- The end cross member of a robot's open cargo bed, one at the front and one at the rear.
- It fits between two upright 30 mm square tubes, 770 mm apart face to face, and lies level with the bed's other 30 mm tubes.
- Two lengthwise tubes join its inner side at 165 mm either side of the middle.
- Underneath, a cable duct is held by 4 mm blind rivets at -320, 0 and 320 mm from the middle.
- On the rear one's outer side, two sensor plates each take one 4 mm blind rivet, 360 mm from the middle and 16 mm above the underside.
- Worst load: half of a 300 kg cargo that also rests on the next cross member, 1,470 N, at mid-span.
- Outdoors, washed down. 400 a year.

This is a beam with a few rivet holes, so sawn box tube is the direct answer: S235, 30 x 30 mm, cut square to 770 mm and welded between the uprights. It is painted with the welded bed, as bare S235 would rust outdoors. It needs no machining except drilling.

Taken as simply supported, without help from the lengthwise tubes, it sees 1,470 x 770 / 4 = 283 N m. The duct's middle rivet hole lies at that point, in the stretched lower wall. With a 2 mm wall the stress there is about 167 MPa, against 235 MPa yield. A 1.5 mm wall would bring it to about 209 MPa, too close for a bed that gets loads dropped on it.

The holes are 4.1 mm: three below for the duct, and one near each end of the outer wall for the sensor plates. The same piece turned round serves at the front, where its two outer holes stay unused. Left open, they would let in wash water, which would stand about 12 mm deep, since rivets fill the holes below. So each is closed there with a 4 mm closed-end blind rivet for a 2 mm wall, set after painting. That takes two rivets a robot, and spares a second version of the piece.

CAD program (FreeCAD, mm):

```python
"""Bed end, about its middle: z is up from the tube's axis, which lies 15 above the underside, and the outer side faces -y."""

import FreeCAD as App
import Part
from FreeCAD import Vector

RIVET_HOLE = 4.1
TUBE = 30
TUBE_WALL = 2
BED_X = 415
BED_Z = 480
CROSS_L = 2 * (BED_X - TUBE)
PROBE_RIVETS = ((12, 52), (53, 10))
REAR_PROBE_CORNER = (413, 486)
END_DUCT = (750, (-320, 0, 320))

X, Y, Z = Vector(1, 0, 0), Vector(0, 1, 0), Vector(0, 0, 1)


def rounded_bar(length, width, height, radius):
    bar = Part.makeBox(length, width, height, Vector(-length / 2, -width / 2, -height / 2))
    return bar.makeFillet(radius, [e for e in bar.Edges if e.BoundBox.XLength > length / 2])


def tube(length, size=(TUBE, TUBE), wall=TUBE_WALL, holes=(), corner=1.5):
    """A box tube along x, length on its axis; corner: its outer radius, in walls. holes: (x, wall's normal, d) or (x, normal, d, off the wall's middle)."""
    outer = rounded_bar(length, size[0], size[1], corner * wall)
    inner = rounded_bar(length, size[0] - 2 * wall, size[1] - 2 * wall, (corner - 1) * wall)
    part = outer.cut(inner)
    for x, normal, d, *off in holes:
        start = X * x + (Y if normal.z else Z) * sum(off)
        part = part.cut(Part.makeCylinder(d / 2, max(size), start, normal))
    return part


x, z = REAR_PROBE_CORNER[0] - PROBE_RIVETS[1][0], REAR_PROBE_CORNER[1] + PROBE_RIVETS[1][1] - BED_Z - TUBE / 2

# The two outer holes take the sensor plates at the rear; in front, closed-end rivets shut them
result = tube(CROSS_L, holes=[(s * x, Vector(0, -1, 0), RIVET_HOLE, z) for s in (-1, 1)] + [(x, Vector(0, 0, -1), RIVET_HOLE) for x in END_DUCT[1]])
Part.show(result)
```
